- Job: tighten a robot's timing belt by shifting the plate that carries the belt's motor, then hold the plate there.
- The plate is steel, 4.76 mm thick. It slides on a casting and has an open notch, 10.8 mm wide, across its direction of travel. Datum: the plate's top face.
- An M4 thread in the casting lies in the middle of the notch when the plate is at mid-travel.
- The plate must shift at least 1.5 mm each way.
- Two of these share one plate, one to each side of the belt. The belt pulls with up to 240 N in all.
- The fitter reaches them only from above, with a common hand tool, and the M4 screw is already in place.
- Dry room. 2,400 a year.

An eccentric that turns about the M4 screw gives fine movement from above. It is turned and parted from 11SMnPb30 bar; only the hexagon and the off-centre hole are cut on the mill.

The cam is 10.5 mm across and runs in the 10.8 mm notch. Its hole lies 2 mm off centre, so half a turn moves the plate 4 mm, 2 mm to each side of the middle. The thinnest wall beside the 4.5 mm hole is then 1.0 mm; more throw would eat into that.

The hexagon is centred on the screw, not on the cam. A 10 mm socket passes over the M4 head and turns the cam about the screw's axis.

The cam is 4.5 mm long, 0.26 mm less than the plate's thickness. When the screw is tightened, the 16 mm flange therefore clamps the plate itself, and the setting holds. The flange laps the notch by about 2.6 mm a side and is just wide enough to carry the offset hexagon.

The part in FreeCAD (millimetres):

```python
"""Tension cam. Turned about its screw by a socket from above; the screw then clamps its flange on the motor plate."""

import math
import FreeCAD as App
import Part
from FreeCAD import Vector

CLEAR = {3: 3.4, 4: 4.5, 5: 5.5, 8: 9}
LEAD_IN = 0.5
TENSION_CAM, TENSION_FLANGE, TENSION_HEX, TENSION_THROW = (10.5, 4.5), (16, 2.5), (10, 4), 2

TENSION_CAM_H = TENSION_FLANGE[1] + TENSION_HEX[1]


def hexagon(across, height, base):
    """An upright hexagonal prism with two of its flats facing along x."""
    r = across / 2 / math.cos(math.radians(30))
    angles = [math.radians(30 + 60 * i) for i in range(6)]
    points = [base + Vector(r * math.cos(a), r * math.sin(a), 0) for a in angles]
    return Part.Face(Part.makePolygon(points + points[:1])).extrude(Vector(0, 0, height))


(d, low), (flange, thick) = TENSION_CAM, TENSION_FLANGE
cam = Part.makeCone(d / 2 - LEAD_IN, d / 2, LEAD_IN, Vector(0, 0, -low))
cam = cam.multiFuse([
    Part.makeCylinder(d / 2, low - LEAD_IN, Vector(0, 0, LEAD_IN - low)),
    Part.makeCylinder(flange / 2, thick),
    hexagon(TENSION_HEX[0], TENSION_HEX[1], Vector(TENSION_THROW, 0, thick)),
])
screw = Part.makeCylinder(CLEAR[4] / 2, TENSION_CAM_H + low, Vector(TENSION_THROW, 0, -low))

result = cam.cut(screw).removeSplitter()
Part.show(result)
```
